In a tile cutter, two round steel rails are held at each end in die-cast sockets. This part sits between rail and socket, and also stops the carriage at the end of its run.

- Socket: 21.5 mm bore in a boss about 28.5 mm across. There is 12 mm of depth for this part, measured from the boss's face.
- Rail: 17.92 mm, its end level with the bottom of that depth. Over its last 1.5 mm it narrows by 0.4 mm all round, as a lead-in.
- While a tile breaks, the rail pushes sideways with up to 2.7 kN and tilts by about 4 degrees. The load should enter deep in the socket, not at its mouth.
- The carriage, moved by hand, runs against the part's outer face.
- It must stay in place without the rail, during assembly.
- Dust and water; 16,000 a year.

The tilt decides the bore. A plain bore would take the tilted rail on its outer edge, right at the socket's mouth. Mine opens by 8 degrees over the outer 9 mm, so it gains 1.3 mm of radius where a 4 degree tilt uses 0.6 mm. The last 5 mm are cylindrical and carry the rail deep in the socket. The rail's lead-in takes 1.5 mm of them, so 3.5 mm bear. The pressure there is 2,700 / (3.5 x 17.92) = 43 MPa. That is high for a soft material, which rail and socket hold in between them but which can creep into the flare, and needs a load test.

Polyurethane (TPU) yields with the rail and cushions the carriage, and 16,000 pieces a year pay for an injection mould. The body is 21.6 mm across, 0.1 mm over the socket, so it stays where it is pressed. A 0.6 mm chamfer leads it in. The flange, 28.6 mm across and 2 mm thick, covers the boss and is the buffer.

The part in FreeCAD (millimetres):

```python
"""Rail sleeve. Its flange stands on z = 0, and is the carriage's buffer."""

from math import radians, tan

import FreeCAD as App
import Part
from FreeCAD import Vector

DRAFT = 2
RAIL_FIT = 0.08
RAIL_D = 18
RAIL_END = 4
BOSS_D = 29
BOSS_L = 2
SKIRT = 6
SOCKET_D, SLEEVE_T, SLEEVE_FIT = 21.5, 2, 0.1  # a rail tilts by about 4 degrees while a tile breaks: the sleeve yields with it in its socket
SLEEVE_FLARE, FLARE_L = 8, 9  # the sleeve's bore opens toward its flange, so that the tilted rail bears deep in the socket


def slope(degrees):
    return tan(radians(degrees))


def post(d, height, draft):
    """A round boss or core pin from z = 0, narrowing by draft."""
    return Part.makeCone(d / 2, d / 2 - height * slope(draft), height)


def sleeve_bore():
    r, length = (RAIL_D - RAIL_FIT) / 2, SLEEVE_T + BOSS_L + SKIRT + RAIL_END
    flare = Part.makeCone(r + FLARE_L * slope(SLEEVE_FLARE), r, FLARE_L)
    return flare.fuse(Part.makeCylinder(r, length - FLARE_L, Vector(0, 0, FLARE_L)))


sleeve = post(BOSS_D - 0.4, SLEEVE_T, DRAFT).fuse(
    Part.makeCylinder((SOCKET_D + SLEEVE_FIT) / 2, BOSS_L + SKIRT + RAIL_END, Vector(0, 0, SLEEVE_T))
)
top = SLEEVE_T + BOSS_L + SKIRT + RAIL_END
sleeve = sleeve.makeChamfer(0.6, [e for e in sleeve.Edges if e.BoundBox.ZMin > top - 0.01])
sleeve = sleeve.cut(sleeve_bore())

result = sleeve
Part.show(result)
```
